The lid of a table's storage locks with a swinging hook, and this piece is what the hook catches. It is fixed in the lid's wooden underside. Positions are from the key's centreline, along the lid's front edge; heights are from the lid's underside.

- The hook, 3 mm thick, swings up from one side. It crosses the underside 20 mm out and ends upright, its arm between 4 and 10 mm out.
- Its tip then reaches across the centreline, with its lower face 4 mm up.
- Sliding wooden bars pass 0.3 mm below the underside, so nothing may stand proud.
- Someone trying the locked lid pulls about 120 N on the hook.
- The lid is 22 mm thick and may be recessed.
- One per table: 100 a year.

The hook needs a bar to catch and an opening to swing through. A 3 mm S355 plate, laser-cut and let in flush, gives both and leaves 1 mm under the hook's tip.

The bar is a 5 mm bridge on the centreline. Beside it a slot runs from 2.5 to 22.5 mm, which clears the hook where it enters at 20 mm and its arm when upright. The slot is 6 mm wide for a 3 mm hook, so the lid may sit a little off. A second, equal slot on the other side lets the plate go in either way round.

The bridge spans only the slot's 6 mm. A 120 N pull at its middle gives 0.18 N·m and 24 MPa.

The outline is 70 × 20 mm with 3 mm corners, easy to rout a recess for. Countersunk 3 mm screws at 29 mm each side keep their heads flush with the surface and clear of the slots.

The model, in CadQuery:

```python
"""Strike, drawn upside down: z = 0 is its back, 3 mm up inside the lid, and its countersunk face at z = 3 lies flush with the lid's underside. x = 0 is the key's centreline."""

import cadquery as cq

PLATE_T = 3
STRIKE_L, STRIKE_W, STRIKE_R, STRIKE_SCREWS = 70, 20, 3, (-29, 29)
BRIDGE_W, SLOT_L, SLOT_W = 5, 20, 6  # the hook rises through a slot and passes 1 mm over the bridge
CLEARANCE = {3: 3.4, 4: 4.5, 5: 5.5}


def countersink(body, points, screw):
    return (
        body.faces(">Z")
        .workplane(origin=(0, 0, 0))
        .pushPoints(points)
        .cskHole(CLEARANCE[screw], 2 * screw, 90)
    )


piece = (
    cq.Workplane("XY")
    .box(STRIKE_L, STRIKE_W, PLATE_T, centered=(True, True, False))
    .edges("|Z")
    .fillet(STRIKE_R)
    .faces(">Z")
    .workplane(origin=(0, 0, 0))
    .rarray(SLOT_L + BRIDGE_W, 1, 2, 1)
    .rect(SLOT_L, SLOT_W)
    .cutThruAll()
)
piece = countersink(piece, [(x, 0) for x in STRIKE_SCREWS], 3)

result = piece
```
